A bearing ring is filled with rollers through a radial hole. This part closes the hole and carries the track across it. Distances are radial, from the ring's axis.

- Hole: 4.4 mm, from the ring's bore at 21.5 to its outside at 30.9. At the bore it opens in a 90° cone, 5.2 mm wide.
- Track: a 90° groove round the ring, centred on the hole, for 3 mm rollers whose centres run at 31.2.
- Pin: a 2 mm spring pin, parallel to the ring's axis, at 25.5.
- A flexing tube inside the ring sweeps out to 20.6.
- A roller presses on the track at 45° with up to 400 N, so it pushes this part inward with 280 N.
- It goes in from the bore after the last roller, must line up with its pin, and must come out again.
- Needed: 6,000 a year.

The track must not step where it crosses the hole. So the plug is 100Cr6 like any roller track, turned, notched, cross-drilled and hardened, and its groove is finished in one grinding pass with the ring's, while it is pinned in place. The two then stay a pair.

For that to work the plug must return to the same spot. Its 5 mm head has a 90° cone that stops in the ring's seat, and the body is ground 0.004 mm under the hole. The cross hole sits 0.02 mm nearer the head than the pin, so the pin draws the cone onto its seat.

The pin also takes the rollers' inward push: 280 N over two sections of 2 mm² is 70 MPa.

The plug is 9.5 mm long. It starts at 21.3, clear of the tube, and ends 0.1 mm below the ring's outside. A 1 mm slot in the head, parallel to the cross hole, takes a blade to line it up. The plug would also go in half a turn round, but then its groove would no longer match the ring's. So the cross hole is countersunk on one side only, and that side must always face the end where the pin goes in.

CAD program (CadQuery, mm):

```python
"""Loading plug. Its outer end carries the inner ring's groove across the loading hole. Both are ground in one pass, seated and pinned, and stay a pair.

The origin is the middle of the head's face, 21.3 from the ring's axis; z points outward, and y runs parallel to that axis."""

import math
import cadquery as cq

LEAD_IN = 0.3
PILOT_PLAY = 0.004  # each pilot is ground to match its bore
TRACK_D = 62.4
RING_GAP = 0.6
ROLLER_D = 3
ROLLER_PRELOAD = 0.004
VEE = (ROLLER_D - ROLLER_PRELOAD) / math.sqrt(2)  # from the middle of the track to the apex of each groove
RELIEF_W, RELIEF_DEPTH = 0.8, 0.15  # grinding relief at each apex
INNER_BORE_D = 43
INNER_D = TRACK_D - RING_GAP
PLUG_D = 4.4
PLUG_SUNK = 0.1
PLUG_RELIEF_W = 1
PLUG_HEAD_D, PLUG_HEAD_T, PLUG_PROUD = 5, 0.3, 0.2  # the head stops in a 90 degree seat, which is also the hole's lead-in
PLUG_SLOT_W, PLUG_SLOT_DEPTH = 1, 0.6  # for the blade that holds the plug and lines it up with its pin
PLUG_FROM_R = INNER_BORE_D / 2 - PLUG_PROUD
PLUG_L = INNER_D / 2 - PLUG_SUNK - PLUG_FROM_R
PLUG_SEAT_APEX = PLUG_HEAD_T + PLUG_HEAD_D / 2  # from the plug's inner end
PIN_D = 2
PIN_R = 25.5  # its hole goes through, so that it can be driven out, and is then shut with sealant
PIN_DRAW = 0.02  # the plug's hole is set back, so that the pin draws the head onto its seat


def vee(at, way, relief=RELIEF_W):
    """The corners of a 90 degree roller groove with its relief, rising; way is 1 in the outer ring and -1 in the inner."""
    mouth, root = (TRACK_D + way * RING_GAP) / 2, TRACK_D / 2 + way * (VEE - relief / 2)
    floor, half = TRACK_D / 2 + way * (VEE + RELIEF_DEPTH), VEE - RING_GAP / 2
    lower = [(mouth, -half), (root, -relief / 2), (floor, -relief / 2)]
    return [(r, at + z) for r, z in lower] + [(r, at - z) for r, z in reversed(lower)]


body, head = (PLUG_D - PILOT_PLAY) / 2, PLUG_HEAD_D / 2
half = [
    (0, 0),
    (head, 0),
    (head, PLUG_HEAD_T),
    (body, PLUG_SEAT_APEX - body),
    (body, PLUG_L - LEAD_IN),
    (body - LEAD_IN, PLUG_L),
    (0, PLUG_L),
]
groove = (
    cq.Workplane("YZ")
    .polyline([(y, r - PLUG_FROM_R) for r, y in vee(0, -1, PLUG_RELIEF_W)])
    .close()
    .revolve(360, (0, -PLUG_FROM_R), (1, -PLUG_FROM_R))
)
slot = cq.Workplane("XY").box(PLUG_SLOT_W, 2 * PLUG_HEAD_D, 2 * PLUG_SLOT_DEPTH)

plug = (
    cq.Workplane("XZ")
    .polyline(half)
    .close()
    .revolve(360, (0, 0), (0, 1))
    .cut(groove)
    .cut(slot)
    .copyWorkplane(cq.Workplane("XZ", origin=(0, -body, 0)))
    .pushPoints([(0, PIN_R - PIN_DRAW - PLUG_FROM_R)])
    .cskHole(PIN_D, PIN_D + 2 * LEAD_IN, 90)
)

result = plug
```
